Two half shells form a vacuum cleaner's pistol grip and leave its back open for a separate piece, on which the user's palm rests. Take the upper of two cross screws as datum; the lower one is 11.5 mm further back and 36 mm lower. Both are 2.9 mm thick and pass between posts whose faces are 3 mm apart, centred on the grip. The opening runs from 34 mm above the datum to 56 mm below it, and its front edge passes 7 mm behind each screw. Between the screws, the grip's section is an ellipse about 34 mm wide and 40 to 43 mm deep, whose back lies 23 mm behind each screw. A soft pad, 1.2 mm thick, is to lie flush in the palm area. Leaning on the tool can press the palm on this piece with about 140 N. We need 100,000 a year, in a colour that contrasts with the shells.

The piece is a curved skin that continues the grip's ellipse, injection moulded in ABS and painted. The skin is 2.6 mm thick. Under the pad it is recessed by 1.2 mm, which leaves 1.4 mm of ABS and a step for the soft material to end against. The pad is TPE, moulded over this piece in a second mould, so it needs no glue.

Two lugs reach forward from the skin to the cross screws. They are 2.9 mm thick at the screws, which leaves about 0.1 mm between the posts, and have 3.2 mm holes. The screws that close the shells therefore hold this piece too, and none shows in the palm.

If one lug took the whole 140 N, its hole would carry 140 / (2.9 × 2.9) = 17 MPa, well below what ABS yields at. Each lug is 8 mm high.

CAD program (FreeCAD, mm):

```python
"""Grip back.

x runs back, z up, and y = 0 is the grip's middle. The datum, the upper cross screw, is at x = 114.5, z = -40."""

from math import hypot, pi, radians, tan
import FreeCAD as App
import Part
from FreeCAD import Vector

DRAFT = 0.6
CLEAR_D = 3.2
GRIP = [(12, 81, 129, 18), (1, 86, 126, 17), (-10, 90, 127, 16.5), (-22, 93.5, 131, 16.5), (-35, 96.5, 135.5, 16.5), (-48, 99.5, 140, 17),
        (-61, 103, 144.5, 17), (-73, 106, 148, 17), (-84, 107, 151.5, 17.5), (-93, 103, 155, 19.5), (-103, 93, 158, 22.5)]  # z, front, back, half width
GRIP_BACK = [(110.5, -6, 3), (135.5, -84, 25), (143, -95.5, 6), (185, -96.3), (185, -4.6)]
GRIP_PAD = [(121.5, -10), (144.5, -82, 25), (150, -92), (174, -92.5), (174, -9)]
GRIP_SCREWS = [(114.5, -40), (126, -76)]
TONGUE_T = 3


def pad(corners, half):
    """Extrudes an outline of (x, z) or (x, z, corner radius) by half to each side of y = 0."""
    points = [Vector(c[0], -half, c[1]) for c in corners]
    body = Part.Face(Part.makePolygon(points + points[:1])).extrude(Vector(0, 2 * half, 0))
    for x, z, *r in corners:
        if r:
            corner = Vector(x, 0, z)
            edge = min(body.Edges, key=lambda e: e.CenterOfMass.distanceToPoint(corner))
            body = body.makeFillet(r[0], [edge])
    return body


def grip(wall):
    """The solid grip, moved inward by wall."""
    wires = []
    for above, (z, *row), below in zip(GRIP[:1] + GRIP, GRIP, GRIP[1:] + GRIP[-1:]):
        front, back, half = (v + way * wall * hypot(1, (a - b) / (above[0] - below[0])) for v, way, a, b in zip(row, (1, -1, -1), above[1:], below[1:]))
        ellipse = Part.Ellipse(Vector((front + back) / 2, 0, z), (back - front) / 2, half)
        arc = Part.ArcOfEllipse(ellipse, pi, 2 * pi).toShape()
        line = Part.LineSegment(Vector(back, 0, z), Vector(front, 0, z)).toShape()
        wires.append(Part.Wire([arc, line]))
    side = Part.makeLoft(wires, True, False, False, 8)
    return side.fuse(side.mirror(Vector(0, 0, 0), Vector(0, 1, 0))).removeSplitter()


def rect(x, z, width, height):
    """A rectangle across x, centred on y = 0 and z."""
    w, h = width / 2, height / 2
    return Part.makePolygon([Vector(x, -w, z - h), Vector(x, w, z - h), Vector(x, w, z + h), Vector(x, -w, z + h), Vector(x, -w, z - h)])


def grip_skin():
    """The grip back with its screw lugs."""
    part = grip(0).common(pad(GRIP_BACK, 30)).cut(grip(2.6))
    room = grip(1.9)
    width, height, length = TONGUE_T - 0.2, 8, 32
    spread = 2 * length * tan(radians(DRAFT))
    for x, z in GRIP_SCREWS:
        lug = Part.makeLoft([rect(x - 4, z, width, height), rect(x - 4 + length, z, width + spread, height + spread)], True, True)
        hole = Part.makeCylinder(CLEAR_D / 2, 6, Vector(x, -3, z), Vector(0, 1, 0))
        part = part.fuse(lug.cut(hole).common(room))
    return part.removeSplitter()


def pad_room():
    return pad(GRIP_PAD, 29).cut(grip(1.2))


result = grip_skin().cut(pad_room()).removeSplitter()
Part.show(result)
```
